In a robot arm, this link turns the corner from the elbow joint's output to the forearm. The two axes cross at right angles; that point is the datum.

- Elbow flange, entering from -z: seam at z = -59.5; spigot 79.97 mm, 16 mm long, whose end face must bear to square the link. It has 18 radial M4 threads 8 mm inside the seam, the first 10° from a 3 mm dowel on the -x side.
- Forearm tube, entering from +x: seam at x = 60; spigot 67.97 mm, 20 mm long, standing on a 79 mm collar. Sixteen radial M4 threads 8 mm inside, the first 11.25° from a 3 mm dowel on the +z side.
- Both dowels stand 3 mm out, 3 mm inside the seam.
- Rubber bands 13.5 mm wide cover the screws, on seats of 88.8 and 76.8 mm.
- Two leads, 3 and 2.5 mm, pass through.
- Loads: 107 Nm about z; 93 Nm bending at the forearm seam.
- Output: 800 yearly.

A hollow bend that tapers from 91 to 79 mm can't be bored from solid, so it is cast in A356 in a gravity die round a sand core. The two necks are then turned and drilled.

The elbow neck is bored 80 mm, 16 mm deep, and ends in a 3 mm shoulder on which the flange's end face stands. This bore runs 4.5 mm into the bend, so on the inside of the corner the shoulder narrows to 1.6 mm and the wall beside the bore to 4.1 mm; the flange still bears all round. The forearm neck is 68 mm and 20.5 mm deep, 0.5 mm more than the spigot, so that the tube bears on its collar instead.

Both necks keep 4.4 mm of wall under the bands, enough to sink the M4 heads. At 107 Nm each elbow screw takes 107 / (18 × 0.04) = 149 N, which friction can hold. A notch in each neck's end slides over the dowel.

The bend has a 48 mm centre radius. Its wall is 8.5 mm towards the necks and thins to 6 mm halfway round, where there are no screws.

The model, in FreeCAD:

```python
"""Elbow adapter."""

import math
import FreeCAD as App
import Part
from FreeCAD import Vector


def spaced(count, first=0.0):
    return tuple(first + 360 * k / count for k in range(count))


ELBOW_LEG, ELBOW_REACH = 59.5, 60  # from the corner to the elbow joint and to the forearm
ELBOW_BEND, ELBOW_BULGE, ELBOW_THINNED = 48, 2, 2.5  # the adapter's bend radius; halfway round it swells, and its wall thins
LEAD = 0.5  # lead-in chamfer
BRANCH_STEP = 0.5  # a branch's radius lies so far under its housing's
BAND_SEAT = 1.6
THROAT_STEP = 3  # shoulder behind a neck's bore; an output flange stands on it, which squares the next link and sets the running gap
SPIGOT_ROOM = 0.5  # a tube stands on its collar, and ends so far short of that shoulder
DOWEL_HOLE = 3.02
KEY_SETBACK = 3  # of a spigot's dowel, from the neck's end
COUNTERSINK_ROOM = 4.5  # from a neck's screws to the wall of its band's seat
CLEAR = {2: 2.4, 2.5: 2.9, 3: 3.4, 4: 4.5, 5: 5.5, 6: 6.6}
SUNK_HEAD, SUNK_BELOW = 2.24, 0.1  # ISO 10642: head across, in thread diameters; its top under the neck's face

Y_AXIS, Z_AXIS = Vector(0, 1, 0), Vector(0, 0, 1)


class Size:
    """One size of joint."""

    def __init__(self, d, band, spigot, spigot_length, screw_m, screw_angles):
        self.d = d  # housing
        self.band = band
        self.spigot = spigot
        self.screw_m = screw_m
        self.screw_angles = screw_angles
        self.r = d / 2
        self.seat_r = self.r - BAND_SEAT
        self.neck_depth = spigot_length + SPIGOT_ROOM
        self.neck_row = min(2 * screw_m, band - COUNTERSINK_ROOM)  # from a neck's end to its screws


MEDIUM = Size(d=92, band=13.5, spigot=80, spigot_length=15.5, screw_m=4, screw_angles=spaced(18, 10))
FOREARM_ROOT = Size(d=80, band=13.5, spigot=68, spigot_length=20, screw_m=4, screw_angles=spaced(16, 11.25))


def neck_places(s, r):
    """The radial screws of a neck whose end lies at z = 0, with its link below."""
    return [App.Placement(Vector(), App.Rotation(Z_AXIS, a))
            * App.Placement(Vector(r, 0, -s.neck_row), App.Rotation(Y_AXIS, 90))
            for a in s.screw_angles]


def neck_notch(s):
    """The notch in a neck's end that takes the spigot's dowel, on the band's seat"""
    x, half, end = s.spigot / 2 - 0.5, DOWEL_HOLE / 2, KEY_SETBACK + 0.3
    p1, p2 = Vector(x, -half, 1), Vector(x, -half, -end)
    p3, p4 = Vector(x, half, -end), Vector(x, half, 1)
    outline = Part.Wire([
        Part.LineSegment(p1, p2).toShape(),
        Part.Arc(p2, Vector(x, 0, -end - half), p3).toShape(),
        Part.LineSegment(p3, p4).toShape(),
        Part.LineSegment(p4, p1).toShape(),
    ])
    return Part.Face(outline).extrude(Vector(s.seat_r + 1 - x, 0, 0))


def neck_holes(s, neck):
    """Countersunk holes, each drilled toward the -z of its place."""
    r, out = CLEAR[s.screw_m] / 2, 0.2
    depth = s.seat_r - s.spigot / 2 + 0.5
    countersink = SUNK_HEAD * s.screw_m + 2 * SUNK_BELOW
    sunk = countersink / 2 - r
    hole = Part.makeCylinder(r, depth - sunk, Vector(0, 0, -depth)).fuse(
        Part.makeCone(r, countersink / 2 + out, sunk + out, Vector(0, 0, -sunk)))
    return [hole.transformed((neck * p).toMatrix()) for p in neck_places(s, s.seat_r)]


def cut_neck(body, s, neck):
    """The machined end of a link: a seat for the seam band outside, the next spigot's bore inside."""
    r, depth = s.spigot / 2, s.neck_depth
    seat = Part.makeCylinder(s.r + 10, s.band, Vector(0, 0, -s.band)).cut(
        Part.makeCylinder(s.seat_r, s.band + 2, Vector(0, 0, -s.band - 1)))
    bore = Part.makeCylinder(r, depth - LEAD, Vector(0, 0, -depth)).fuse(
        Part.makeCone(r, r + LEAD, LEAD, Vector(0, 0, -LEAD)))
    for tool in (seat, bore, neck_notch(s)):
        body = body.cut(tool.transformed(neck.toMatrix()))
    return body.cut(neck_holes(s, neck))


ELBOW_NECKS = [
    (MEDIUM, App.Placement(Vector(0, 0, -ELBOW_LEG), App.Rotation(Y_AXIS, 180))),
    (FOREARM_ROOT, App.Placement(Vector(ELBOW_REACH, 0, 0), App.Rotation(Vector(1, 0, 1), 180))),
]


def elbow_body(inside=False):
    """The adapter's tapering bend, or the room in it."""
    ends = [s.spigot / 2 - THROAT_STEP if inside else s.r - BRANCH_STEP for s, _ in ELBOW_NECKS]
    sections = []
    for angle in range(0, 91, 15):
        taper, swell = (math.sin(math.radians(k * angle)) ** 2 for k in (1, 2))
        place = (App.Placement(Vector(ELBOW_BEND, 0, -ELBOW_BEND), App.Rotation(Y_AXIS, angle))
                 * App.Placement(Vector(-ELBOW_BEND - ELBOW_BULGE * swell, 0, 0), App.Rotation()))
        radius = ends[0] + (ends[1] - ends[0]) * taper + (ELBOW_BULGE + ELBOW_THINNED * inside) * swell
        sections.append(Part.Wire([Part.makeCircle(radius)]).transformed(place.toMatrix()))
    bend = Part.makeLoft(sections, True, False, False, 8)
    mouths = sorted((f for f in bend.Faces if isinstance(f.Surface, Part.Plane)), key=lambda f: f.CenterOfMass.x)
    leg = mouths[0].extrude(Vector(0, 0, ELBOW_BEND - ELBOW_LEG))
    reach = mouths[1].extrude(Vector(ELBOW_REACH - ELBOW_BEND, 0, 0))
    return bend.fuse([leg, reach]).removeSplitter()


elbow = elbow_body().cut(elbow_body(True))
for s, neck in ELBOW_NECKS:
    elbow = cut_neck(elbow, s, neck)

result = elbow
Part.show(result)
```
